Needed: 300 a year of the low cross member at the front of a catering machine's frame. It joins the two front posts, stiffens the front edge of the floor plate and holds the foot of the front panel.

Datum: middle of the machine, top of the floor plate, front face of the posts.

- The posts' inner faces are at x = ±223; the posts are 30 deep.
- The rail stands on the floor plate, and its front face is flush with the posts, so that the panel lies flat.
- Two M5 panel screws enter from the front at x = ±174, height 21. They are undone for service, and only the front is within reach.
- The floor plate may pass on up to 175 N of a compressor's weight at mid-span.
- Floors are hosed and mopped daily.

The rail is a 446 mm length of 30 × 30 × 2 mild steel tube, as deep as the posts, so front and rear faces line up without packing. It is sawn square, welded to both posts and to the floor plate, and powder coated with the frame.

The load is small. 175 N at the middle of 446 mm gives 19.5 N m, and the section's 1,865 mm³, corner radii allowed for, takes that at 10.5 MPa.

The screws need thread that can be used from the front only, and more of it than a 2 mm wall gives. So the front wall has two countersunk holes for M5 rivet nuts, whose heads end flush under the panel. At height 21 the 9 mm countersink ends at 25.5, still on the flat below the tube's corner radius. The rear wall stays whole.

CAD program (FreeCAD, mm):

```python
"""Kick rail, drawn about its own centre: 15 above the floor plate's top and 15 behind the posts' front face.

FLOOR (the floor plate's underside) and KICK_Z (the screws) are heights above the ground.
"""

import FreeCAD as App
import Part
from FreeCAD import Vector

SIDES = (-1, 1)
SHEET = 1
HALF = 255
FLOOR = 125
KICK_X = 174
KICK_Z = 149
TUBE, TUBE_WALL, BASE_T = 30, 2, 3
FRAME_X, BASE_Z = HALF - 2 * SHEET, FLOOR + BASE_T
INNER_X = FRAME_X - TUBE


def rounded_bar(length, width, height, radius):
    bar = Part.makeBox(length, width, height, Vector(-length / 2, -width / 2, -height / 2))
    return bar.makeFillet(radius, [e for e in bar.Edges if e.BoundBox.XLength > length / 2])


def box_tube(length, height=TUBE):
    outer = rounded_bar(length, TUBE, height, 1.5 * TUBE_WALL)
    inner = rounded_bar(length, TUBE - 2 * TUBE_WALL, height - 2 * TUBE_WALL, TUBE_WALL / 2)
    return outer.cut(inner)


def nut_hole(body, at):
    """The countersunk hole of an M5 rivet nut."""
    inward = Vector(0, 1, 0)
    hole = Part.makeCylinder(7 / 2, 4, at, inward)
    countersink = Part.makeCone(9 / 2, 0, 9 / 2, at, inward)
    return body.cut(hole).cut(countersink)


z = KICK_Z - BASE_Z - TUBE / 2
result = box_tube(2 * INNER_X)
for s in SIDES:
    result = nut_hole(result, Vector(s * KICK_X, -TUBE / 2, z))

Part.show(result)
```
